This is the button-side handle cover of a folding knife: dark horn look, tight cost, 1,000 a year. Datum: pivot centre on the brass plate beneath, x to the butt, y to the spine, z outward.

It covers the plate from x = 7.5, where it meets a 5 mm high oval bolster, to the butt at 98; spine at y = 10.8. The plate's belly edge, which it must match, is a smooth curve through (7, -7.3), (20, -7.8), (35, -9.3), (49, -10.4), (62, -9.8), (75, -9.3), (86, -10.7), (93, -13.6) and, beyond the butt, (101, -19); the butt is an arc of 90 mm radius about (8, -7.5). Five 2 mm pins hold it at (17.5, 8.9), (17.5, -4.2), (47.5, -6.4), (50, 8.9), (90, 1).

It must clear, and hide:
- a rocking lever, x to 42, y 1 to 4, z to 3.4, and to 4.1 right under the button
- its loose 5.3 mm axle along y at x = 20, centred on y = 2.5, through ears 2.8 high
- a strip spring, x 40 to 87, y 2.7 to 6.2, z to 2.9
- a safety slide, x 39 to 80, y -4.8 to 2.4, z to 2.5

An 8 mm button at (38.5, 2.5) tilts as it moves. The safety's knob has a tongue 4.4 × 1 mm, centred at (69, 0.9), that travels 4 mm forward and must be stopped at both ends.

Horn-coloured acetate gives the look without sorting and matching natural horn. A mould wouldn't pay at 1,000 a year, so the scale is milled on both sides from pressed plate and polished.

The outside continues the bolster's 5 mm oval and is bevelled at the butt. Inside, each mechanism has its own pocket, only as deep as it needs: 3.6 mm for the lever, 3.1 for the ears and the strip spring, 2.7 for the slide. One pocket 3.6 mm deep throughout would leave only about 0.5 mm where the oval falls away; this way about 1 mm of skin remains at the thinnest place, above the strip spring.

The pocket round the ears is 5.9 mm across, so its walls stand 0.3 mm from the axle's ends and keep it in. The button's hole is 8.8 mm, which leaves room for the tilt. The knob's slot is 8.4 mm long, tongue plus travel, so its ends are the stops. The pin holes are 2.05 mm, widened to 2.4 mm at the surface for peened heads.

CAD program (FreeCAD, mm):

```python
"""Front scale."""

import FreeCAD as App
import Part
from FreeCAD import Vector

BUTT_X, SEAM_X = 98, 7.5
SPINE_Y = 10.8
BELLY = [(-12, -6.7), (7, -7.3), (20, -7.8), (35, -9.3), (49, -10.4), (62, -9.8), (75, -9.3), (86, -10.7), (93, -13.6), (101, -19)]
BUTT_R = 90
BUTT_CENTRE = (BUTT_X - BUTT_R, -7.5)
CORNER_R = 0.6
LINER_T = 1
CROWN_H, CROWN_OVERHANG, CROWN_SECTIONS = 5, 0.3, 17
BUTT_H = 1.4
PIN_HOLE = 2.05
PIN_HEAD_D = 2.4
PIN_HEAD_T = 1.1
MIDDLE_PIN, BUTT_PIN, SPINE_PIN = (50, 8.9), (90, 1), (17.5, 8.9)
BELLY_PINS = [(17.5, -4.2), (47.5, -6.4)]
THROUGH_PINS, SCALE_PINS = [MIDDLE_PIN, BUTT_PIN], [SPINE_PIN, *BELLY_PINS]
BUTTON_X, ROCKER_Y = 38.5, 2.5
BUTTON_HOLE = 8.8
AXLE_X = 20
ROCKER_W = 3
ROCKER_NOSE_X = 5.3
TOE_X = 42
EAR_GAP = ROCKER_W + 0.3
EAR_R = 1.5
EAR_H = 2.8
AXLE_L = EAR_GAP + 2 * LINER_T
STRIP_W = 3.5
STRIP_Y = 4.45
STRIP_END_X = 87
KNOB = (69, 0.9)
THROW = 4
SLOT_W = 1.2  # a little over the finest cutter
TONGUE_L = 4.4
SLIDE_T = 2.5
SLIDE_W = 3
SLIDE_END_X = 80
POST_D = 2
FINGER_ROOT_X, FINGER_W, FINGER_GAP, FINGER_FOOT = 51, 1.2, POST_D + 0.2, 3
LUG_LIFT = 0.8
SLIDE_Y = KNOB[1] - SLIDE_W / 2
FINGER_Y = SLIDE_Y - FINGER_GAP - FINGER_W
ROOM, HOLLOW_R = 0.3, 0.8
ROCKER_ROOM_H, EAR_ROOM_H, STRIP_ROOM_H, SLIDE_ROOM_H = 3.6, EAR_H + ROOM, 3.1, SLIDE_T + 0.2


def span(x0, y0, x1, y1, height):
    """A block between two corners, rounded in plan, standing on the inner face."""
    block = Part.makeBox(x1 - x0, y1 - y0, height, Vector(x0, y0, 0))
    upright = [e for e in block.Edges if abs(e.tangentAt(e.FirstParameter).z) > 0.5]
    return block.makeFillet(HOLLOW_R, upright)


def corner_arc(start, centre, end):
    """A rounded corner of the outline."""
    middle = centre + (start + end - centre * 2).normalize() * CORNER_R
    return Part.Arc(start, middle, end).toShape()


def handle_outline(belly):
    """The handle's outline, with its butt corners rounded."""
    centre = Vector(*BUTT_CENTRE, 0)
    inner_r = BUTT_R - CORNER_R

    def corner_centre(t):
        tangent = belly.tangentAt(t)
        return belly.valueAt(t) + Vector(-tangent.y, tangent.x, 0) * CORNER_R

    def on_butt(point):
        return centre + (point - centre).normalize() * BUTT_R

    # The lower corner's arc touches both the belly and the butt.
    low, high = 0.8 * belly.LastParameter, belly.LastParameter
    for _ in range(50):
        t = (low + high) / 2
        if (corner_centre(t) - centre).Length < inner_r:
            low = t
        else:
            high = t
    lower = corner_centre(t)
    belly_end = belly.valueAt(t)
    butt_low = on_butt(lower)

    upper_y = SPINE_Y - CORNER_R
    upper_x = centre.x + (inner_r**2 - (upper_y - centre.y) ** 2) ** 0.5
    upper = Vector(upper_x, upper_y, 0)
    spine_end = Vector(upper_x, SPINE_Y, 0)
    butt_high = on_butt(upper)

    nose_low = belly.valueAt(belly.FirstParameter)
    nose_high = Vector(BELLY[0][0], SPINE_Y, 0)
    return Part.Wire([
        belly.Curve.toShape(belly.FirstParameter, t),
        corner_arc(belly_end, lower, butt_low),
        Part.Arc(butt_low, Vector(BUTT_X, centre.y, 0), butt_high).toShape(),
        corner_arc(butt_high, upper, spine_end),
        Part.makeLine(spine_end, nose_high),
        Part.makeLine(nose_high, nose_low),
    ])


def crown():
    """Bolster and scale form one oval, bevelled at the butt."""
    curve = Part.BSplineCurve()
    curve.interpolate([Vector(*p, 0) for p in BELLY])
    belly = curve.toShape()
    sections = []
    for point in belly.discretize(Number=CROWN_SECTIONS):
        centre = Vector(point.x, (SPINE_Y + point.y) / 2, 0)
        half_width = (SPINE_Y - point.y) / 2 + CROWN_OVERHANG
        ellipse = Part.Ellipse(centre + Vector(0, half_width, 0), centre + Vector(0, 0, CROWN_H), centre)
        sections.append(Part.Wire([ellipse.toShape()]))
    oval = Part.makeLoft(sections, True, False, False, 8)
    behind_seam = Part.makeBox(100, 60, 20, Vector(SEAM_X, -30, -10))
    handle = Part.Face(handle_outline(belly)).extrude(Vector(0, 0, CROWN_H + 1)).common(behind_seam)
    bevel = Part.makeCone(BUTT_R + CROWN_H, BUTT_R - CROWN_H, 2 * CROWN_H)
    bevel.Placement = App.Placement(
        Vector(*BUTT_CENTRE, BUTT_H - CROWN_H), App.Rotation(Vector(0, 0, 1), 180)
    )
    return oval.common(handle).common(bevel)


def skin(body, at):
    """Height of the crown at a pin."""
    line = Part.makeLine(Vector(*at, -1), Vector(*at, CROWN_H + 1))
    return round(max(v.Z for v in line.common(body).Vertexes), 2)


blank = crown()
scale = blank
for at in THROUGH_PINS + SCALE_PINS:
    hole = Part.makeCylinder(PIN_HOLE / 2, CROWN_H + 1, Vector(*at, 0))
    head = Part.makeCylinder(PIN_HEAD_D / 2, CROWN_H, Vector(*at, skin(blank, at) - PIN_HEAD_T))
    scale = scale.cut(hole).cut(head)

rocker_room = span(
    ROCKER_NOSE_X - 2 * ROOM, ROCKER_Y - ROCKER_W / 2 - ROOM,
    TOE_X + 2 * ROOM, ROCKER_Y + ROCKER_W / 2 + ROOM, ROCKER_ROOM_H,
)

# Its walls keep the axle in the ears.
ear_room = span(
    AXLE_X - EAR_R - HOLLOW_R, ROCKER_Y - AXLE_L / 2 - ROOM,
    AXLE_X + EAR_R + HOLLOW_R, ROCKER_Y + AXLE_L / 2 + ROOM, EAR_ROOM_H,
)

strip_room = span(
    BUTTON_X, STRIP_Y - STRIP_W / 2 - ROOM,
    STRIP_END_X + 2 * ROOM, STRIP_Y + STRIP_W / 2 + ROOM, STRIP_ROOM_H,
)

# Clears the slide over its throw, and the springy finger along the slide's belly side, which bends out by LUG_LIFT.
slide_room = (
    span(BUTTON_X, SLIDE_Y - ROOM, SLIDE_END_X + 1, STRIP_Y, SLIDE_ROOM_H)
    .fuse(span(FINGER_ROOT_X - FINGER_FOOT - THROW - 1, FINGER_Y - ROOM, SLIDE_END_X + 1, KNOB[1], SLIDE_ROOM_H))
    .fuse(span(FINGER_ROOT_X + POST_D, FINGER_Y - LUG_LIFT - ROOM, SLIDE_END_X + 1, KNOB[1], SLIDE_ROOM_H))
    .removeSplitter()
)

# Its ends stop the knob's tongue.
slot_x, slot_y, slot_r = KNOB[0] - THROW / 2, KNOB[1], SLOT_W / 2
slot_half = (TONGUE_L + THROW) / 2
x0, x1 = slot_x - slot_half + slot_r, slot_x + slot_half - slot_r
y0, y1 = slot_y - slot_r, slot_y + slot_r
slot_outline = Part.Wire([
    Part.makeLine(Vector(x0, y0, 0), Vector(x1, y0, 0)),
    Part.Arc(Vector(x1, y0, 0), Vector(x1 + slot_r, slot_y, 0), Vector(x1, y1, 0)).toShape(),
    Part.makeLine(Vector(x1, y1, 0), Vector(x0, y1, 0)),
    Part.Arc(Vector(x0, y1, 0), Vector(x0 - slot_r, slot_y, 0), Vector(x0, y0, 0)).toShape(),
])
safety_slot = Part.Face(slot_outline).extrude(Vector(0, 0, CROWN_H + 1))

button_hole = Part.makeCylinder(BUTTON_HOLE / 2, CROWN_H + 1, Vector(BUTTON_X, ROCKER_Y, 0))

result = (
    scale.cut(rocker_room)
    .cut(ear_room)
    .cut(strip_room)
    .cut(slide_room)
    .cut(safety_slot)
    .cut(button_hole)
)
Part.show(result)
```
